A valve actuator shows its position by a half-ball under a clear dome. The ball's four quarters alternate in colour, and it turns by 90 degrees. Something fixed must cover two opposite quarters, so that only one colour shows at a time.
- Datum: the top cover's face, on the ball's axis.
- Ball: 22.5 mm radius about the datum.
- Dome: inside radius 28 mm about a point 1.5 mm lower. At its foot is a recess 1.5 mm deep, 29.55 mm in radius, with two flats 28.45 mm from the axis, parallel to the line through the cover's notches.
- Top cover: a 50 mm hole with two opposite notches, round-ended at 27.6 mm from the axis, 2.7 mm wide at the face and 3 mm on the underside.
- The colours appear toward the notches. Dome and cover must stay aligned.
- Indoors or out, no load. 6,000 a year.

The part only has to hide and to align, so a thin shell is enough: black ABS, injection moulded, 1.5 mm thick. Its outside radius is 27.6 mm, 0.4 mm inside the dome, and it clears the turning ball by about 2 mm at the top.

Two opposite windows of 88 degrees show one pair of quarters. They are 2 degrees narrower than a quarter, so a small error in the ball's setting doesn't show the wrong colour from above. From the side it does show, even with the ball set true: the mask stands off the ball, one looks in past the windows' edges, and a strip of the other colour up to nearly 3 mm wide appears at each. So the mask as drawn misses the need that only one colour shows. It must stand closer to the ball and show less of it: inside radius 23.5 mm about the datum, 1 mm off the ball, with the windows' edges parallel to the joints between the colours and 8 mm inside them. A line of sight that grazes the ball passes the mask's inside at most √(23.5² − 22.5²) = 6.8 mm from where it touches, so the mask then hides the other colour from every side, with about 1 mm to spare for the ball's setting. The windows are still about 20 mm wide at the bottom; the foot only grows inward to meet the shell, and the pegs stay. A closed crown of 9 mm radius joins the two halves at the top. The windows are cut straight along the axis, so the mould's cavity can shut on its core there and no slides are needed.

The foot has two flats that fit the dome's recess. Below it, two 2.4 mm pegs drop into the cover's notches. The mask thus keys the dome to the cover, and the dome traps it, without a screw of its own.

The part in OpenSCAD (millimetres):

```openscad
// Mask. Z runs up the ball's axis; the datum, the top cover's face, lies at z = 66.

$fn = 180;
eps = 0.01;

TOP_Z = 66;
DOME_CENTRE_Z = 64.5;
MASK_R = 27.6;
MASK_WALL = 1.5;
MASK_FOOT_R = 29.4;
MASK_FOOT_T = 1.5;
MASK_FLAT = 28.3;
MASK_WINDOW = 88;
MASK_CROWN_R = 9;
WINDOW_FILLET = 2;
WINDOW_DRAFT = 1.5;

// two pegs key the mask, and with it the dome, to the top cover
PEG_D = 2.4;
PEG_L = 2;
PEG_AT = 27.6;
PEG_DRAFT = 3;
PEG_EDGE = 0.4;

function polar(radius, angle, centre = [0, 0]) =
    centre + radius * [cos(angle), sin(angle)];

function arc(radius, start, end, centre = [0, 0], steps = 24) =
    [for (i = [0 : steps]) polar(radius, start + (end - start) * i / steps, centre)];


// The part of a ball that stands above the top cover.
module crown(radius, below = 0) {
    floor_z = TOP_Z - below;
    rise = floor_z - DOME_CENTRE_Z;
    foot = sqrt(radius * radius - rise * rise);
    start = asin(rise / radius);
    steps = 48;
    rotate_extrude()
        polygon(concat(
            [[0, floor_z], [foot, floor_z]],
            [for (i = [1 : steps])
                polar(radius, start + (90 - start) * i / steps, [0, DOME_CENTRE_Z])]
        ));
}

// A ring with two flats, which clock the mask in the dome.
module mask_foot() {
    translate([0, 0, TOP_Z])
        linear_extrude(MASK_FOOT_T)
            intersection() {
                circle(MASK_FOOT_R);
                square([3 * MASK_FOOT_R, 2 * MASK_FLAT], center = true);
            }
}

// The window's outline, counterclockwise, with every side moved in by inset.
function window_outline(inset) =
    let (
        half = MASK_WINDOW / 2,
        reach = MASK_CROWN_R + WINDOW_FILLET,
        turn = half - asin(WINDOW_FILLET / reach),
        r = WINDOW_FILLET - inset,
        inner = arc(MASK_CROWN_R + inset, turn, -turn, steps = 48)
    )
    concat(
        [polar(inset, 90 - half, polar(2 * MASK_R, -half)),
         polar(inset, half - 90, polar(2 * MASK_R, half))],
        arc(r, half + 90, 180 + turn, polar(reach, turn)),
        [for (i = [1 : len(inner) - 2]) inner[i]],
        arc(r, 180 - turn, 270 - half, polar(reach, -turn))
    );

// The window narrows downwards with its draft.
module mask_window() {
    depth = MASK_R - MASK_FOOT_T - 1;
    top_z = TOP_Z + MASK_R;
    low = window_outline(depth * tan(WINDOW_DRAFT));
    high = window_outline(0);
    n = len(low);
    polyhedron(
        points = concat(
            [for (p = low) [p[0], p[1], top_z - depth]],
            [for (p = high) [p[0], p[1], top_z]]
        ),
        faces = concat(
            [[for (i = [0 : n - 1]) i]],
            [[for (i = [n - 1 : -1 : 0]) n + i]],
            [for (i = [0 : n - 1]) [i, n + i, n + (i + 1) % n, (i + 1) % n]]
        ),
        convexity = 4
    );
}

module mask_skin() {
    difference() {
        union() {
            crown(MASK_R);
            mask_foot();
        }
        for (angle = [0, 180])
            rotate([0, 0, angle])
                mask_window();
    }
}

module mask_room() {
    crown(MASK_R - MASK_WALL, eps);
}

// A drafted peg that points down, its far edge rounded.
module peg() {
    edge_z = PEG_EDGE - PEG_L;
    edge_x = PEG_D / 2 + edge_z * tan(PEG_DRAFT) - PEG_EDGE / cos(PEG_DRAFT);
    rotate_extrude($fn = 96)
        polygon(concat(
            [[0, -PEG_L], [0, eps], [PEG_D / 2, eps], [PEG_D / 2, 0]],
            arc(PEG_EDGE, -PEG_DRAFT, -90, [edge_x, edge_z], 16)
        ));
}

module mask_pegs() {
    for (side = [-1, 1])
        translate([side * PEG_AT, 0, TOP_Z])
            peg();
}

module mask() {
    difference() {
        mask_skin();
        mask_room();
    }
    mask_pegs();
}

mask();
```
